Between a motor's barrel and its end bell, both with 30.6 mm recesses 2 mm deep and faces 11 mm apart, this 36 V insulating housing carries two brass brush holders and centres the end bell's bearing. Heights are from the lower face: the holders, 5.96 mm thick with a flat 2.4 mm below their axis, point inward at 6.2 mm, at 90 and 270 degrees; an 8 mm commutator turns inside, with an 11 mm collar at 1.5 to 2.5 mm and 20 mm wide windings just below. Two M2 tie screws pass at radius 12.5, at 0 and 180 degrees, and two motor leads leave at 140 degrees, 4.8 mm up, under a cap with 2 mm pegs 9.4 mm up and 2.1 mm to each side; brush dust must stay off the windings, and 1,000 are used a year.

Insulation, heat from the brushes and an intricate inside point to a moulding. PBT with 30% glass is stiff, and flame-retardant if ordered in a V0 grade. A moulded spigot is not true enough to centre a bearing, so both 30.57 mm spigots are turned afterwards.

The body is 33 mm outside with a 28 mm bore. Beside the holders the bore is flattened to 12.8 mm from the axis. That gives each 6 mm hole about 3.6 mm of wall to bond in, where the round wall has 2.4 mm.

A ledge under each holder meets its flat with 0.05 mm to spare, which squares the brush to the commutator.

The floor, 1.5 mm thick, keeps dust from the windings. A 15 mm eye would leave 2 mm open all round the commutator's collar, right above them. The eye is therefore 12 mm, which still clears the collar by 0.5 mm and lets only a little fine dust past. The tie screws go through 2.4 mm holes in the floor, and so set the housing's angle.

The outside has 0.65 degrees of draft. The holes for holders, leads and pegs are drilled.

The part in CadQuery (millimetres):

```python
"""Brush housing. Its spigots centre the upper bearing, and are turned. The floor keeps all but a little fine brush dust off the windings, and the tie screws clock it."""

import math
import cadquery as cq

housing_z = 115
bell_z = 126
body_d = 33
slip = 0.03


def polar(r, angle):
    return r * math.cos(math.radians(angle)), r * math.sin(math.radians(angle))


def circle_of(pcd, count, first=0):
    return [polar(pcd / 2, first + 360 * k / count) for k in range(count)]


spigot_h = 1.5
spigot_d = 30.6
tie_spots = circle_of(25, 2)
glue_gap = 0.05
housing_h, housing_bore, housing_eye_d, pad_y, draft = bell_z - housing_z, 28, 12, 12.8, 0.65  # the eye clears the commutator's collar by 0.5
floor_from, floor_to, spigot_stock = 1, 2.5, 0.6
brush_z = 121.2
brush_angles = (90, 270)
holder_d = 6
holder_flat = 2.4
ledge_w = 3.6
ledge_from = 8.3
ledge_l = 2
cap_z = 122.2
lead_angle = 140
lead_hole_d = 4.3
lead_hole_z = 119.8
peg_d = 2
peg_spots = [(-2.1, 2.2), (2.1, 2.2)]


def corners(section):
    """A section as (radius, z) points, with its chamfers cut."""
    points = [cq.Vector(c[0] / 2, c[1]) for c in section]
    out = []
    for k, corner in enumerate(section):
        size = corner[2] if len(corner) > 2 else 0
        neighbours = (points[k - 1], points[(k + 1) % len(points)])
        out += [points[k] + (p - points[k]).normalized() * size for p in neighbours] if size else [points[k]]
    return [(p.x, p.y) for p in out]


def radial(angle, r, z):
    """On the side of a round piece: z points outward, y upward."""
    return cq.Workplane(cq.Plane((*polar(r, angle), z), (*polar(1, angle + 90), 0), (*polar(1, angle), 0)))


def taper(height, angle=draft):
    """What a diameter loses to draft over this height."""
    return 2 * height * math.tan(math.radians(angle))


def housing_section(stock=0.0):
    """stock: what the two spigots have on them as moulded."""
    top, spigot, lean = housing_h + spigot_h, spigot_d - slip + stock, taper(spigot_h, 2)
    tip = spigot - lean * bool(stock)
    return [(housing_eye_d, floor_from), (housing_bore, floor_from), (housing_bore + lean, -spigot_h), (tip, -spigot_h, 0.3), (spigot, 0), (body_d, 0),
            (body_d - taper(housing_h), housing_h), (spigot, housing_h), (tip, top, 0.3), (housing_eye_d, top)]


def bore_outline(plane, more):
    """The round bore with its two flat pads, larger by more all round."""
    r, y = housing_bore / 2 + more, pad_y + more
    x = math.sqrt(r**2 - y**2)
    return (
        plane.moveTo(x, -y)
        .threePointArc((r, 0), (x, y))
        .lineTo(-x, y)
        .threePointArc((-r, 0), (-x, -y))
        .close()
    )


machined = True

top = housing_h + spigot_h
floor = cq.Workplane("XY", origin=(0, 0, floor_to))

part = (
    cq.Workplane("XZ")
    .polyline(corners(housing_section(0 if machined else spigot_stock)))
    .close()
    .revolve(360, (0, 0, 0), (0, 1, 0))
)

bore = bore_outline(cq.Workplane("XY", origin=(0, 0, floor_to)), 0).workplane(offset=top - floor_to)
part = part.cut(bore_outline(bore, taper(top) / 2).loft())

ledges = (
    cq.Workplane("XY", origin=(0, 0, floor_to))
    .polarArray(ledge_from + ledge_l / 2, brush_angles[0], 360, 2)
    .box(ledge_l, ledge_w, brush_z - housing_z - holder_flat - glue_gap - floor_to, centered=(True, True, False))
)
part = part.union(ledges)

part = part.copyWorkplane(floor).pushPoints(tie_spots).hole(2.4, floor_to - floor_from)

if machined:
    for a in brush_angles:
        part = part.copyWorkplane(radial(a, body_d / 2, brush_z - housing_z)).hole(holder_d, 5)
    part = part.copyWorkplane(radial(lead_angle, body_d / 2, lead_hole_z - housing_z)).hole(lead_hole_d, 4)
    part = part.copyWorkplane(radial(lead_angle, body_d / 2, cap_z - housing_z)).pushPoints(peg_spots).hole(peg_d, 4)

result = part
```
